Between the left and right legs of a drone's landing gear runs a level member that ties them together and carries spraying gear. Measure from its middle.

- Leg axes cross its axis at ±230.15 mm. The legs are 18 mm tubes that lean inward toward the top, 22° from upright.
- At each end a joint with an 18 mm bore holds it, with an M3 bolt running fore and aft, 30 mm from the leg's axis.
- Two clamps with 18 mm bores grip it at ±40 mm.
- A hanging hose pulls down with up to 51 N near one clamp. The spray lance reaches far forward, and its weight adds about 30 N at each clamp. A hard landing spreads the legs and pulls it with about 100 N.
- Wet with detergent; light.
- 400 a year.

Joints and clamps ask for an 18 mm round, so this is stock 6061-T6 tube, sawn, drilled and anodised. With a 1.5 mm wall the section modulus is 296 mm³. The hose gives 51 N × 190 × 270 / 460 mm = 5.7 N m, or 19 MPa. The lance adds 30 N × 190 mm = 5.7 N m, which makes 38 MPa together, and the landing pull adds little over 1 MPa. There is ample strength left for rough landings.

The length follows from the leaning legs. A square-cut end needs 13.3 mm from the leg's axis before its upper edge touches the leg. I stop at 14 mm, which gives 432.3 mm overall and saves a mitre cut.

The 3.4 mm bolt holes are 16 mm from each end. They run fore and aft, on the neutral axis for the hose's load, where bending is small anyway.

CAD program (FreeCAD, mm):

```python
"""Crossbar. It runs along z from one end at z = 0, so its middle is at half its length; x is fore and aft."""

import math
import FreeCAD as App
import Part
from FreeCAD import Vector


def tan(angle):
    return math.tan(math.radians(angle))


HOVER = 600  # skids above the ground
CLEAR = {2.5: 2.7, 3: 3.4, 4: 4.5, 6: 6.6}
LEG_D = 18
LEG_WALL = 1.5
LEG_SPLAY = 22
SKID_X = 275
FOAM_D = 26
SKID_Z, BAR_Z = HOVER + FOAM_D / 2, HOVER + 124
TEE_PIN = 30  # from the leg's axis to the bolt through this tube
BAR_GAP = 14


def leg_x(z):
    return SKID_X - (z - SKID_Z) * tan(LEG_SPLAY)


BAR_L = 2 * (leg_x(BAR_Z) - BAR_GAP)
X = Vector(1, 0, 0)
Z = Vector(0, 0, 1)
PROUD = 1  # the drill starts and ends this far outside the tube


def hole(at, along, d, depth):
    return Part.makeCylinder(d / 2, depth + 2 * PROUD, at - along * PROUD, along)


BAR_HOLES = [(place, CLEAR[3], X, LEG_D) for place in (TEE_PIN - BAR_GAP, BAR_L - TEE_PIN + BAR_GAP)]
d = LEG_D
wall = LEG_WALL
length = BAR_L
cross_holes = BAR_HOLES

tube = Part.makeCylinder(d / 2, length).cut(Part.makeCylinder(d / 2 - wall, length))
for place, size, side, depth in cross_holes:
    tube = tube.cut(hole(side * (d / 2) + Z * place, side * -1, size, depth))

result = tube
Part.show(result)
```
